Under the piston of a small air cylinder, one M5 × 12 cap screw ties the piston's hub to its rod. Something has to spread that screw's load and steer a spring onto the hub during blind assembly from below.
- Hub: 21.4 mm across, flat underneath, with a 0.3 mm chamfer round its lower rim and an 8 mm bore. The rod's end lies 0.2 mm up inside that bore.
- Screw head: 8.5 mm across, 5 mm high.
- Spring: 22 mm inside, slips over this part and then over the hub.
- Free height under the hub at the bottom of the stroke: 12.4 mm, for this part and the screw head.
- Pull on the screw: up to 630 N, plus its tightening.
- 600 a year.

The screw head can't do this alone: 8.5 mm over an 8 mm bore leaves 6.5 mm² to bear on, which is 97 MPa from the pull before any tightening. A thick washer 21.4 mm across spreads it. At 45° through 2.5 mm of steel the load widens from 8.5 to 13.5 mm across, which leaves 93 mm² round the bore, or 6.8 MPa.

The same washer is the spring's lead-in, so it is as wide as the hub and the coil drops over it with 0.3 mm all round. Its lower rim has a 1.3 mm chamfer, so the coil can find it from 1.6 mm off centre. Its upper rim has 0.3 mm. The wide chamfer must face down, towards the screw head: the other way up, the guide would take in only 0.6 mm.

The guide can also shift 0.25 mm on its screw, so the coil can meet the hub 0.55 mm off centre. The hub's 0.3 mm of play and 0.3 mm chamfer take in 0.6 mm. A 20 mm guide would let the coil arrive 1.25 mm off centre and catch on the flat underside by 0.65 mm. Even with the guide shifted, guide and hub together span 21.65 mm, so the 22 mm coil still passes. The 0.05 mm to spare holds only at nominal sizes: an M5 thread may measure as little as 4.83 mm, which lets the guide shift 0.34 mm, and the coil can then still catch by 0.04 mm. So the piston's designer is asked for a 0.6 mm chamfer on the hub's lower rim, which takes in 0.9 mm.

At 2.5 mm thick it still lets the screw reach 9.3 mm into the rod, and with the head it uses 7.5 of the 12.4 mm below. It only needs to be flat and round, so it is turned from free-cutting 11SMnPb30 and blackened.

The part in FreeCAD (millimetres):

```python
"""Spring guide."""

import FreeCAD as App
import Part
from FreeCAD import Vector

LEAD = 0.3
SPRING_GUIDE_D, SPRING_GUIDE_T, M5_CLEAR = 21.4, 2.5, 5.5  # as wide as the hub
SPRING_LEAD = 1.3  # on the lower rim, where the spring arrives
outside = SPRING_GUIDE_D
bore = M5_CLEAR
length = SPRING_GUIDE_T
lead = LEAD

piece = Part.makeCylinder(outside / 2, length)
upper_rim = [e for e in piece.Edges if abs(e.CenterOfMass.z - length) < 1e-4]
piece = piece.makeChamfer(lead, upper_rim)
lower_rim = [e for e in piece.Edges if abs(e.CenterOfMass.z) < 1e-4]
piece = piece.makeChamfer(SPRING_LEAD, lower_rim)
piece = piece.cut(Part.makeCylinder(bore / 2, length + 2, Vector(0, 0, -1)))

result = piece
Part.show(result)
```
